For filling small bottles, a carboy's spout needs a removable reducer to tubing of 6.4 to 7.9 mm bore. The spout's end is the datum: its bore is 12.7 mm there and narrows by 1 in 10 over a depth of 8.5 mm, with normal moulding scatter. Below the datum there is room for 38 mm. The liquid in a full tank stands 109 mm above the datum, and at least 0.5 L/min must come out. The reducer is pushed in and pulled out by hand, must not leak or drop out, and meets water, 70% ethanol and dilute bleach at 4 to 70 °C. We use 20,000 a year.

A taper of the same 1:10 wedges in the spout and seals without an O-ring. It enters 6 mm, which leaves 2.5 mm of the socket spare. There is no shoulder to land first, so that travel takes up 0.25 mm of scatter in diameter. The collar runs on below the spout as a grip.

The nozzle tapers from 9.0 mm at the collar to 7.6 mm near a narrower tip, so the 6.4 mm tubing starts easily and the 7.9 mm tubing tightens further up.

The outlet is 32 mm below the datum. A head of 141 mm gives 1.66 m/s, and through the 4.4 mm bore at most 1.5 L/min before losses, three times the need.

It is injection-moulded in PP. The mould parts where the collar is widest, which keeps both sealing tapers free of a seam.

CAD program (build123d, mm):

```python
"""Tubing adapter. Origin at the spout's end. The collar runs on as a 1:10 taper with no shoulder, so that it wedges at any size within tolerance."""

from build123d import *

SOCKET_R, SOCKET_L, SOCKET_TAPER, TAKE_UP, WEDGE = 6.35, 8.5, 0.05, 2.5, 0.02
COLLAR_H, NOZZLE_R, NOZZLE_L = 10, (4.5, 3.8), 22  # for 1/4 to 5/16 in hose
NOZZLE_BORE, COLLAR_BORE = 4.4, 8
COLLAR_R = SOCKET_R + WEDGE + TAKE_UP * SOCKET_TAPER
SHANK_L = SOCKET_L - TAKE_UP


def rounded(corners, radii):
    with BuildSketch(mode=Mode.PRIVATE) as outline:
        Polygon(*corners, align=None)
        for corner, radius in zip(corners, radii):
            if radius:
                fillet(outline.vertices().sort_by_distance((*corner, 0))[0], radius)
    return outline.sketch


def turned(corners, axis=Axis.Z):
    """A solid of revolution about Z or Y, from corners (radius, height) or (radius, height, fillet)."""
    with BuildPart() as ring:
        with BuildSketch(Plane.XZ if axis == Axis.Z else Plane.XY):
            add(rounded([c[:2] for c in corners], [sum(c[2:]) for c in corners]))
        revolve(axis=axis)
    return ring.part


tip, bore, top = -COLLAR_H - NOZZLE_L, NOZZLE_BORE / 2, COLLAR_R - SOCKET_L * SOCKET_TAPER
with BuildPart() as adapter:
    add(turned([(bore, tip), (bore + 0.6, tip), (NOZZLE_R[1], tip + 2, 6), (NOZZLE_R[0], -COLLAR_H, 0.6), (COLLAR_R - 0.1, -COLLAR_H, 0.4),
                (COLLAR_R, -TAKE_UP), (top + 0.8 * SOCKET_TAPER, SHANK_L - 0.8), (top - 0.4, SHANK_L),
                (COLLAR_BORE / 2 + 0.7, SHANK_L), (COLLAR_BORE / 2, SHANK_L - 1), (COLLAR_BORE / 2 - 0.2, 3.5 - COLLAR_H, 2), (bore + 0.2, 1.5 - COLLAR_H, 2)]))

result = adapter.part
```
